- Job: left-hand propeller of a ducted thruster on an underwater robot. Its neighbours turn the other way, so that their torques cancel.
- Datum: motor axis, and the closed end face of the magnet bell. "Up" is toward the bell's open end.
- Bell: 35 mm across, 22 long. Two M3 threads, 4.8 deep, in the end face at 9.5 mm from the axis. A quarter turn from them, equally far out, two 5 mm holes let water and air through the face; they must stay open.
- Shaft end: stands 2.5 mm below that face, with a clip 9 mm across.
- Duct: bore radius 39.2 at 23 mm up, widening to 39.7 at 19 mm down. Fixed parts begin 23 mm up.
- Duty: 36 N of thrust at about 3,500 rpm, both ways; 0.36 N m rated, 0.5 N m peak.
- Runs flooded in salt and fresh water; no air may stay inside.
- 240 a year.

The blades, hub and tail cone are one piece with undercuts, which powder printing in PA12 gives without tools.

The hub slips over the bell with 0.3 mm of play all round and has a 2.2 mm wall. It ends 1.5 mm short of the fixed parts. Two M3 screws, sunk in tubes inside the tail cone, each clamp a 2 mm floor to the bell. At 0.5 N m each carries 0.5 / 0.019 = 26 N.

Three blades of 72° and 76 mm pitch reach 76 mm across, which leaves about 1.4 mm to the duct. At the root they are 3 mm thick in the middle, measured along the axis, and thin toward both edges alike, because the propeller must push both ways. Each takes 12 N about 11 mm from the hub. On a root some 29 long and 2 thick on average, that is about 7 MPa.

The tail cone is hollow, and a 4 mm hole at its tip lets powder out and water in.

The part in build123d (millimetres):

```python
"""Propeller left. z runs up the motor axis; the bell's closed end face lies at z = -7."""

import math
from build123d import *

SIDES = (1, -1)
BASE = (Align.CENTER, Align.CENTER, Align.MIN)
CLEAR = {2: 2.4, 2.5: 2.9, 2.9: 3.4, 3: 3.4, 3.5: 4, 4: 4.5, 4.2: 4.5, 5: 5.5, 6: 6.6, 10: 10.2}  # clearance holes
GAP = 0.3
HUB_R = 20
ROTOR_D = 35
ROTOR_Z = -7
ROTOR_TOP = 15
PROP_R, PROP_PITCH, BLADES, BLADE_SPAN, PROP_TAIL, PROP_SCREW_R, PROP_FLOOR = 38, 76, 3, 72, -34, 9.5, 2


def at(x=0, y=0, z=0, up=(0, 0, 1), along=None):
    """A place whose z points up and whose x points along."""
    return Location(Plane((x, y, z), along or ((0, 1, 0) if abs(up[0]) > 0.99 else (1, 0, 0) if up[0] == 0 else (0, 0, 1)), up))


DOWN = (0, 0, -1)


def outline(points):
    """A face through points (x, y) or (x, y, corner radius)."""
    area = sum(a[0] * b[1] - b[0] * a[1] for a, b in zip(points, points[1:] + points[:1]))
    face = Face(Wire.make_polygon([p[:2] for p in (points if area > 0 else points[::-1])]))
    for x, y, r in (p for p in points if len(p) > 2):
        face = face.fillet_2d(r, [min(face.vertices(), key=lambda v: math.hypot(v.X - x, v.Y - y))])
    return face


def pegs(places, d, length, mode=Mode.ADD):
    with Locations(*places):
        Cylinder(d / 2, length, align=BASE, mode=mode)


def ogive(r, z, height):
    """Half section of a cone with a round tip, standing on z."""
    flank = Edge.make_spline([(r, z), (0.74 * r, z + 0.62 * height), (0, z + height)], [(0, math.copysign(1, height)), (-1, 0)])
    return Plane.XZ * Face(Wire([flank, *Wire.make_polygon([(0, z + height), (0, z), (r, z)], close=False).edges()]))


hand = -1

wells = [at(s * PROP_SCREW_R, 0, ROTOR_Z, DOWN) for s in SIDES]
sections = []
for share, tip, thick in ((-0.5, 29, 1), (-0.36, 35.6, 2), (-0.18, PROP_R - 0.2, 2.8), (0, PROP_R, 3), (0.18, PROP_R - 0.2, 2.8), (0.36, 36.4, 2), (0.5, 31, 1)):
    angle = share * BLADE_SPAN
    z, edge = 2 + PROP_PITCH * angle / 360, max(thick / 2, 0.9)
    sections.append(Plane.XZ.rotated((0, 0, hand * angle)) * outline([(HUB_R - 1, z - thick / 2), (tip, z - edge / 2), (tip, z + edge / 2), (HUB_R - 1, z + thick / 2)]))
with BuildPart() as blade:
    loft(sections)
with BuildPart() as room:
    revolve(ogive(HUB_R - 2.3, ROTOR_Z, PROP_TAIL - ROTOR_Z + 2), Axis.Z)
    pegs(wells, 9, 30, Mode.SUBTRACT)
with BuildPart() as propeller:
    revolve(ogive(HUB_R, ROTOR_Z, PROP_TAIL - ROTOR_Z), Axis.Z)
    pegs([(0, 0, ROTOR_Z)], 2 * HUB_R, ROTOR_TOP - ROTOR_Z - 0.5)
    with PolarLocations(0, BLADES, 30):
        add(blade.part)
    pegs([(0, 0, ROTOR_Z)], ROTOR_D + 2 * GAP, 30, Mode.SUBTRACT)
    add(room.part, mode=Mode.SUBTRACT)
    pegs(wells, CLEAR[3], 30, Mode.SUBTRACT)
    pegs([w * Pos(0, 0, PROP_FLOOR) for w in wells], 6.3, 30, Mode.SUBTRACT)
    pegs([(0, 0, PROP_TAIL - 1)], 4, 6, Mode.SUBTRACT)  # drain

result = propeller.part
```
